Design the floor of a robot's cargo box; 30 a year. Datum: the middle of the box's lower front edge, x to the robot's right, y backward, z up.

- Two beams carry it at z 30, x ±142: M4 threads at y 40, 120, 210, 300; M5 at 462.
- A lifting bracket under it, M5 at x ±32, y 462, pushes with up to 1800 N, backward and up at 25 to 30° to the floor, through a pin 22 under the sheet; a bar on top takes its screws.
- Pillars on top, M5: x ±201.5, y 44 and 462.
- Door pivots: bushes 10 mm outside, x ±201, y 12.
- Side walls, inner faces x ±222: M4 at z 21, y 34 and 472.
- Rear cover, inner face at y 534, leaning back 3.5° upward: M4 at x ±107, z 20.
- Camera bracket on top: M4 at x ±22, y 487.
- Cables rise at x 80, y 490, through an oval grommet for a 70 × 22 slot.
- Plastic covers close the box below: their inner faces lie at z 3, and reach z 7 in the rear cover's lower corner.

The cargo brings 150 N. The liner lies flat on top.

Most neighbours screw to this part, on top, below or from the side, so it is a tray of one sheet with its edges turned down. The front and side flanges reach down to z 4, the rear one only to z 7.7, clear of the rear cover's lower corner. They stiffen the floor and give the side walls and the rear cover something to screw to, through pressed-in M4 nuts. The rear flange sits on a tongue 250 wide and is bent through 93.5°, which leaves 86.5° between it and the floor, to lie flat against the leaning cover.

The sheet is 3.04 thick. The liner needs a flat top, so the eight M4 screws into the beams are countersunk; their heads sink 2.2 mm and would break through 1.9 mm sheet. The lifting force runs mostly along the sheet, which is stiff that way. Its upward part, up to 910 N, and the 36 N m from the pin's lever of 22 mm pass through the clamped joint into the bar and on to the beams, so they hardly bend the floor.

Laser and press brake suit 30 a year, and put most of the holes in one flat blank. The six nut holes in the flanges lie only 3 to 4 mm from the bends, which would pull them out of round: the laser cuts them small, and they are drilled to 5.4 after bending. 5052 bends at a radius of one thickness without cracking. The edges of the sill are broken, as hands reach over it.

The model, in build123d:

```python
"""Box floor.

The origin is the brief's datum, with X to the robot's right and Z up, but Y points forward: the brief's y is -Y here.
"""

import math
from functools import cache
from build123d import *

THICK = 9.53
SHEET = 3.04
WALL = 3  # plastic covers
BAR = 19.05  # square bar
CLEAR = {3: 3.4, 4: 4.5, 5: 5.5, 6: 6.6, 10: 11}
SINK = 2.24  # a countersunk head, in screw diameters
BUSH_COLLAR = 1  # the flange of a plastic bush
MOUNT_X = 186  # a face in the robot's chassis, from which the beams' x is worked out
DOOR_X = 201
DOOR_Y = -12
RAIL_H = 28
SHIM_T = 0.46
INNER_X = MOUNT_X - RAIL_H - SHIM_T - THICK
CHEEK_X = INNER_X - BUSH_COLLAR - 0.1 - THICK
CHEEK_MID = CHEEK_X + THICK / 2
CLEVIS_PIN_Z = 22
CLEVIS_SCREW_X = 32
CLINCH_D = 5.4  # hole of a self-clinching M4 nut
BOX_X = 225
SHELL_SCREWS = [(-472, 21), (-34, 21), (-472, 333), (-252, 333), (-36, 333)]
FACE_Y = -536
FACE_LEAN = 3.5
BEZEL_SCREW_X = 107
BEZEL_SCREW_Z = 20
INSIDE_X = BOX_X - WALL
FLOOR_Z, FLOOR_LOW, FLOOR_FRONT, FLOOR_REAR, FLOOR_TONGUE_X, SILL_X = 33, 4, -1, -488, 125, 185
UNDER_Z = FLOOR_Z - SHEET
PILLARS_Y = (-462, -44)
ROD_EYE = (PILLARS_Y[0], UNDER_Z - CLEVIS_PIN_Z)
CHEEK_SCREWS_Y = (-300, -210, -120, -40)
CABLE_HOLE, CABLE_HOLE_AT = (70, 22), (80, -490)
CARGO = (380, 280)
LINER_T = 2
PILLAR_X = CARGO[0] / 2 + LINER_T + BAR / 2
REAR_CAMERA_Y = -509
BRACKET_SCREWS = (44, 22)
SIDES = (1, -1)
X, Y, Z = Vector(1, 0, 0), Vector(0, 1, 0), Vector(0, 0, 1)


def sin(a):
    return math.sin(math.radians(a))


def cos(a):
    return math.cos(math.radians(a))


def tan(a):
    return math.tan(math.radians(a))


def polar(r, a):
    return Vector(r * cos(a), r * sin(a))


def facing(at, way, x=None):
    """A place whose Z points that way."""
    return Location(Plane(origin=at, z_dir=way, x_dir=x))


BOX_FACE = Plane(origin=(0, FACE_Y, 0), x_dir=X, z_dir=(0, -cos(FACE_LEAN), -sin(FACE_LEAN)))


def outline(*corners):
    """A polygon; a corner's third number is its radius."""
    points = [c[:2] for c in corners]
    area = sum(a[0] * b[1] - a[1] * b[0] for a, b in zip(points, points[1:] + points[:1]))
    with BuildSketch() as flat:
        Polygon(*(points if area > 0 else points[::-1]), align=None)
        for x, y, r in (c for c in corners if len(c) == 3):
            fillet(flat.vertices().sort_by_distance((x, y, 0))[0], r)
    return flat.sketch


def both_sides(*corners):
    """The corners of a right half, then their mirror images."""
    return [*corners, *[(-c[0], *c[1:]) for c in reversed(corners)]]


def turned(*points):
    """A round body from (radius, z) points."""
    with BuildPart() as body:
        with BuildSketch(Plane.XZ):
            add(outline(*points))
        revolve(axis=Axis.Z)
    return body.part


@cache
def countersunk(d, depth):
    """The room of a countersunk clearance hole under z = 0."""
    head, r = SINK * d / 2, CLEAR[d] / 2
    return turned((0, 0), (head, 0), (r, r - head), (r, -depth), (0, -depth))


def flange(at, out, up, width, leg, t=SHEET, r=None, angle=90):
    """A bend and its straight leg. at is the middle of the edge, on the inner face; the sheet runs toward out and turns toward up."""
    r = r or t
    point = lambda radius, a: Vector(radius * sin(a), r - radius * cos(a))
    run = polar(leg, angle)
    with BuildPart() as bend:
        with BuildSketch(Plane(origin=at, x_dir=out, z_dir=Vector(out).cross(Vector(up)))):
            with BuildLine():
                for radius in (r, r + t):
                    ThreePointArc(point(radius, 0), point(radius, angle / 2), point(radius, angle))
                Line(point(r, 0), point(r + t, 0))
                Polyline(point(r, angle), point(r, angle) + run, point(r + t, angle) + run, point(r + t, angle))
            make_face()
        extrude(amount=width / 2, both=True)
    return bend.part


def pair(at, pitch, along=X):
    """Two screws about a middle."""
    return [Vector(at) + along * (s * pitch / 2) for s in SIDES]


def tongue_y(z, angle):
    """Where the bend begins whose leg lies against the inside of the rear cover; z is the sheet's outer face there."""
    return FACE_Y - z * tan(FACE_LEAN) + WALL / cos(FACE_LEAN) + 2 * SHEET * tan(angle / 2)


def bracket_screws(y, way):
    return pair((0, y - way * BRACKET_SCREWS[1]), BRACKET_SCREWS[0])


@cache
def make_box_floor():
    x, sill, angle = INSIDE_X - 2 * SHEET, FLOOR_FRONT - 2 * SHEET, 90 + FACE_LEAN
    back, leg = tongue_y(FLOOR_Z, angle), UNDER_Z - SHEET - FLOOR_LOW
    with BuildPart() as floor:
        with BuildSketch(Plane.XY.offset(UNDER_Z)):
            add(outline(*both_sides((FLOOR_TONGUE_X, back), (FLOOR_TONGUE_X, FLOOR_REAR, 6), (x, FLOOR_REAR), (x, FLOOR_FRONT), (SILL_X + 4, FLOOR_FRONT),
                                    (SILL_X + 4, sill - 3, 1.5), (SILL_X, sill - 3, 1.5), (SILL_X, sill))))
            with Locations(*pair((0, DOOR_Y), 2 * DOOR_X)):
                Circle(10 / 2, mode=Mode.SUBTRACT)  # the doors' bushes
            with Locations(*[(s * PILLAR_X, y) for s in SIDES for y in PILLARS_Y], *[(s * x, ROD_EYE[0]) for s in SIDES for x in (CHEEK_MID, CLEVIS_SCREW_X)]):
                Circle(CLEAR[5] / 2, mode=Mode.SUBTRACT)
            with Locations(*bracket_screws(REAR_CAMERA_Y, -1)):
                Circle(CLINCH_D / 2, mode=Mode.SUBTRACT)
            with Locations(CABLE_HOLE_AT):
                SlotOverall(*CABLE_HOLE, mode=Mode.SUBTRACT)
        extrude(amount=SHEET)
        for s in SIDES:
            add(flange((s * x, (FLOOR_REAR + FLOOR_FRONT) / 2, UNDER_Z), X * s, -Z, FLOOR_FRONT - FLOOR_REAR, leg))
        add(flange((0, sill, UNDER_Z), Y, -Z, 2 * SILL_X, leg))
        add(flange((0, back, UNDER_Z), -Y, -Z, 2 * FLOOR_TONGUE_X, leg - 4, angle=angle))
        with Locations(*[facing((0, y, z), X) for y, z in SHELL_SCREWS if z < FLOOR_Z]):
            Hole(CLINCH_D / 2)
        with Locations(*[BOX_FACE.location * Pos(s * BEZEL_SCREW_X, BEZEL_SCREW_Z) for s in SIDES]):
            Hole(CLINCH_D / 2, 3 * WALL)
        with Locations(*[(s * CHEEK_MID, y, FLOOR_Z) for s in SIDES for y in CHEEK_SCREWS_Y]):
            add(countersunk(4, SHEET), mode=Mode.SUBTRACT)
    return floor.part


result = make_box_floor()
```
